In an aircraft's belly a servo's crank draws a camera cradle up and down, and one rod must join the two. Its ends turn on shoulder screws 4 mm in diameter with shoulders 3.5 mm long, and the screws' centres are 105 mm apart. The crank swings through 196 degrees and the cradle through 90, taking about two seconds. A landing puts 270 N along the rod, in either direction. A fixed post 12 mm in diameter crosses the rod's plane, 20 mm to one side of its centre line at both ends of travel. The bay is open to rain and dust. 300 rods a year.

The load runs straight from screw to screw, so a flat bar with two eyes does the job. I cut it by laser from 6061-T6 aluminium, which doesn't rust in the open bay, then drill and ream the eyes to 4.1 mm so that they turn freely on the screws.

Buckling sets the thickness. At 3 mm thick and 11 mm wide, the bar bears π² × 69,000 × 24.8/105² = 1,530 N, more than five times the 270 N. At 2 mm it would bear only 450 N. The 3 mm also leaves 0.5 mm of side play on the 3.5 mm shoulders.

The rounded ends leave 3.4 mm of metal beside each hole. The weakest section is 6.9 × 3 mm and sees 13 MPa in tension. At 11 mm wide, the link passes the fixed post with 8 mm to spare.

CAD program (FreeCAD, mm):

```python
"""Stow link."""

import FreeCAD as App
import Part
from FreeCAD import Vector

X = Vector(1, 0, 0)
LINK_L = 105
LINK_T = 3


def upright(sketch, thickness):
    """A plate across x, centred on x = 0, from a sketch in (y, z)."""
    return sketch.translated(X * (-thickness / 2)).extrude(X * thickness)


LINK_HOLES = [Part.makeCylinder(4.1 / 2, LINK_T, Vector(-LINK_T / 2, 0, z), X) for z in (0, LINK_L)]

r = 11 / 2
s = Part.Face(Part.Wire([
    Part.LineSegment(Vector(0, r, 0), Vector(0, r, LINK_L)).toShape(),
    Part.Arc(Vector(0, r, LINK_L), Vector(0, 0, LINK_L + r), Vector(0, -r, LINK_L)).toShape(),
    Part.LineSegment(Vector(0, -r, LINK_L), Vector(0, -r, 0)).toShape(),
    Part.Arc(Vector(0, -r, 0), Vector(0, 0, -r), Vector(0, r, 0)).toShape(),
]))

result = upright(s, LINK_T).cut(LINK_HOLES)
Part.show(result)
```
